- Parts two neighbouring motor coils of different phases, 460 V between them, and closes the coil's insulation at the yoke.
- Datum: the middle plane of the coil's tooth, and the motor axis; radii are measured along that plane. The slot's middle lies at 15° to that plane.
- The coil's open side runs parallel to the slot's middle, from radius 23 to 34; 0.58 is free between the two coils of a slot, for two barriers.
- The coil's inner film has a lip at the yoke, its outside at radius 34.45, reaching 8.5 from the middle plane. The yoke begins at 34.8.
- Stack 25.4 long; the end turns of the two phases also lie close together.
- Pushed in along the axis once the ring of teeth is closed, then cast in resin.
- 155 °C hot spot, 1920 V test.
- Two for each of twelve coils: 240,000 a year.

With 0.58 mm between the coils, two barriers can be 0.25 each and still slide in. I form them hot from polyphenylsulfone film, over a ridge, and trim them. The formed bend keeps its angle, so the piece can be pushed in blind.

The section is a leaf and a foot. The leaf covers the coil's open side from radius 21.4, inside the coil's inner end, out to the yoke.

The foot turns back between the other film's lip and the yoke, and keeps 0.1 of play to the steel. It is 3.5 long and laps the lip by 3, so a spark has to creep through that lap to reach the yoke. A plain leaf would leave an open joint in that corner.

At 35.4 long, the barrier stands 5 out of the stack at each end, which carries the separation into the end turns.

CAD program (build123d, mm):

```python
"""Phase barrier."""

import math
from build123d import *

TEETH = 12
STACK = 25.4
TOOTH_ROOT = 22.6
YOKE_AT = 34.8
LINER_T = 0.25
LINER_R = 0.25
LINER_PLAY = 0.1
BARRIER_END, BARRIER_OVER = 21.4, 5  # a barrier covers each coil's side, laps the liner by 3, and parts the phases well into the end turns
COIL_GAP = 0.3


def lean(length, angle):
    return length * math.tan(math.radians(angle))


def outline(points, plane=Plane.XY):
    """A closed outline through (x, y) or (x, y, corner radius)."""
    with BuildSketch(plane) as shape:
        Polygon(*[p[:2] for p in points], align=None)
        for x, y, radius in (p for p in points if len(p) == 3 and p[2]):
            fillet(shape.vertices().sort_by_distance((x, y, 0))[0], radius)
    return shape.sketch


SECTOR = 180 / TEETH
LINER_SPAN = (TOOTH_ROOT + LINER_PLAY, YOKE_AT - LINER_PLAY - LINER_T)  # the barrier's foot lies behind the outer lip


def coil_side(x):
    return lean(x, SECTOR) - COIL_GAP


def barrier_face(outset=0):
    """The barrier's inside, or a face so far outside it: a leaf on the coil's side, and a foot between liner and yoke."""
    foot, lift = LINER_SPAN[1] + outset, outset / math.cos(math.radians(SECTOR))
    return [(BARRIER_END, coil_side(BARRIER_END) + lift), (foot, coil_side(foot) + lift, LINER_R + outset), (foot, coil_side(BARRIER_END))]


with BuildPart() as barrier:
    extrude(outline(barrier_face() + barrier_face(LINER_T)[::-1]), STACK / 2 + BARRIER_OVER, both=True)

result = barrier.part
```
